In a rover's wheel drive, an axle with two 25 × 47 × 12 mm ball bearings already pressed on is slid into a housing bored 47.02 mm, and this part stands between the two outer rings, which are 40 mm apart, so that a push on the outboard ring drives the inboard one home. From the housing's shoulder the bearings occupy 0 to 12 and 52 to 64, where a circlip closes the bore; a 31 mm sleeve turns on the axle inside. It sees only hand or light press force in assembly and lies in grease afterwards, and eight are needed each year.

The push must go from outer ring to outer ring, because through the balls it would dent the races. That calls for a plain sleeve, turned from 6061-T6 bar.

Its length is 39.9 mm. The stack is then 12 + 39.9 + 12 = 63.9 mm in a space of 64, so the circlip always finds its groove. A sleeve longer than 40 could keep it out.

At 46.8 mm outside it slides in the bore with 0.1 mm clear all round. The 43 mm bore leaves a wall of 1.9 mm, which bears on the outer rings alone and stands 6 mm clear of the turning sleeve inside. Small chamfers on all edges keep burrs off the rings' faces.

CAD program (CadQuery, mm):

```python
"""Outer spacer. Pushes the inboard outer ring home, so that no force of assembly runs through the balls.

z = 0 is its inboard end, 12 from the housing's shoulder. BEARING_Z counts from the seating face of the housing's flange, which lies 52 inboard of that shoulder.
"""

import cadquery as cq

AXLE_BEARING_D = 47
AXLE_BEARING_W = 12
BEARING_Z = (52, 104)

SPACER_L = BEARING_Z[1] - BEARING_Z[0] - AXLE_BEARING_W
OUTER_SPACER_L = SPACER_L - 0.1

spacer = (
    cq.Workplane("XY")
    .circle((AXLE_BEARING_D - 0.2) / 2)
    .circle(43 / 2)
    .extrude(OUTER_SPACER_L)
    .edges("%CIRCLE")
    .chamfer(0.3)
)

result = spacer
```
